When a wafer pod closes, this part swings in and steadies all 25 wafers at their edges. Heights are from the door's top, distances from the wafers' axis. The wafers are 150 mm across, sit between 14.5 and 129 mm up, and turn a 57.5 mm long flat toward the part. It hangs on two wire links whose 1.6 mm ends point inward, their tips 59 mm apart. With the door shut they lie 75.1 mm out at 27.8 mm up, and 73.8 mm out at 99.7 mm up. The closing door lifts the part by its foot, which slides inward on it. The links give 1.2 mm and press with up to 17 N. Fins 68.3 mm apart guide it, and its back meets a stop when it hangs. Up to 155 mm of height is free. It must shed no particles.

One central edge would press on the wafers' flat and hold them poorly. I use a channel with two cheeks, 68 mm over the outside, whose front edges touch the round rim 64 mm apart, about 3 mm beyond each end of the flat. The edges are rounded to 1 mm and lie 1.2 mm inside the wafers' line, which is what makes the links spring. They run straight from 12.7 to 133.7 mm up, past the first and last wafer.

Below, each cheek narrows to a foot with a 2 mm radius that slides on the door. Above, it narrows to a point of the same radius.

A 2.5 mm web joins the cheeks at the back. The link holes are 1.8 mm, so the bar swings freely under its own weight.

It is moulded in polycarbonate, with the parting line at the back, so that no flash comes near the wafers; polished steel forms the edges. Two slides core the link holes. At the rounded tips the parting line would leave the back and run over the crown. On the upper points that does no harm, 22 mm above the last wafer, but the feet would slide on their flash and shed particles. So a third slide, from below, must form the lowest 2 mm of both feet; its joint then stays clear of the door.

CAD program (build123d, mm):

```python
"""Retainer bar. Here z counts from the pod's underside, so the shut door's top lies at SEAT_Z = 19.3; x counts from the wafers' axis."""

from math import cos, radians, sin, sqrt
from build123d import *

DRAFT = 1
RIB_DRAFT = 0.5
PLAY = 0.2
WALL = 3
DOME_X = 207
TOP_Z = 184
DECK_Z = 31
DOOR_H = 18.5
DOOR_Z = 0.8  # the latch draws the door up by this
SEAT_Z = DOOR_Z + DOOR_H
WAFER_D = 150  # SEMI M1
WAFER_PRESS = 1.2  # the links spring by this when the bar meets the wafers
BAR_W = 68  # the cheeks straddle the wafer's SEMI M1 flat of 57.5
BAR_T, BAR_BACK_X, BAR_TOP_Z, CHEEK_R = 2.5, 79, 171, 1
BAR_EDGE_X = sqrt((WAFER_D / 2 + CHEEK_R) ** 2 - (BAR_W / 2 - BAR_T + CHEEK_R) ** 2) - CHEEK_R - WAFER_PRESS
WEB_LOW_Z, WEB_HIGH_Z, TIP_R = 32, 153, 2
FOOT, PEAK = (BAR_BACK_X - TIP_R, SEAT_Z + TIP_R), (73, BAR_TOP_Z - TIP_R)
WIRE_D = 1.6
LINK_L = 21.5
LINK_DROOP = 5
LINK_HEIGHTS = (18, 90)
PIVOT_H = 3.7
RIGHT_WALL = Plane((DOME_X / 2 - WALL, 0, DECK_Z), x_dir=(0, -1, 0), z_dir=(-cos(radians(DRAFT)), 0, -sin(radians(DRAFT))))
WALL_PIVOTS = [RIGHT_WALL.from_local_coords((0, h, PIVOT_H)) for h in LINK_HEIGHTS]
BAR_PIVOTS = [p + Vector(-LINK_L, 0, 0).rotate(Axis.Y, -LINK_DROOP) for p in WALL_PIVOTS]

with BuildPart() as bar:
    # Two pointed cheeks: their rounded front edges touch the wafers and their feet ride on the door
    with BuildSketch(Plane.XZ):
        with Locations((BAR_EDGE_X, WEB_LOW_Z)):
            Rectangle(BAR_BACK_X - BAR_EDGE_X, WEB_HIGH_Z - WEB_LOW_Z, align=Align.MIN)
        for (x, z), root, way in ((FOOT, WEB_LOW_Z, -1), (PEAK, WEB_HIGH_Z, 1)):
            with BuildLine():
                Polyline((x - TIP_R, z), (BAR_EDGE_X, root), (BAR_BACK_X, root), (x + TIP_R, z))
                ThreePointArc((x + TIP_R, z), (x, z + way * TIP_R), (x - TIP_R, z))
            make_face()
    extrude(amount=BAR_W / 2, both=True)
    with BuildSketch() as cheeks:
        with Locations((BAR_BACK_X, 0)), GridLocations(0, BAR_W - BAR_T, 1, 2):
            Trapezoid(BAR_T, BAR_BACK_X - BAR_EDGE_X, 90 - RIB_DRAFT, rotation=90, align=(Align.CENTER, Align.MIN))
        fillet(cheeks.vertices().group_by(Axis.X)[0], CHEEK_R)
    extrude(amount=TOP_Z, mode=Mode.INTERSECT)
    # Web between them, and the links' pivot holes
    with Locations((BAR_BACK_X, 0, WEB_LOW_Z)):
        Box(BAR_T, BAR_W - BAR_T, WEB_HIGH_Z - WEB_LOW_Z, align=(Align.MAX, Align.CENTER, Align.MIN))
    with Locations(*[Plane(p, z_dir=(0, 1, 0)) for p in BAR_PIVOTS]):
        Hole((WIRE_D + PLAY) / 2)

result = bar.part
```
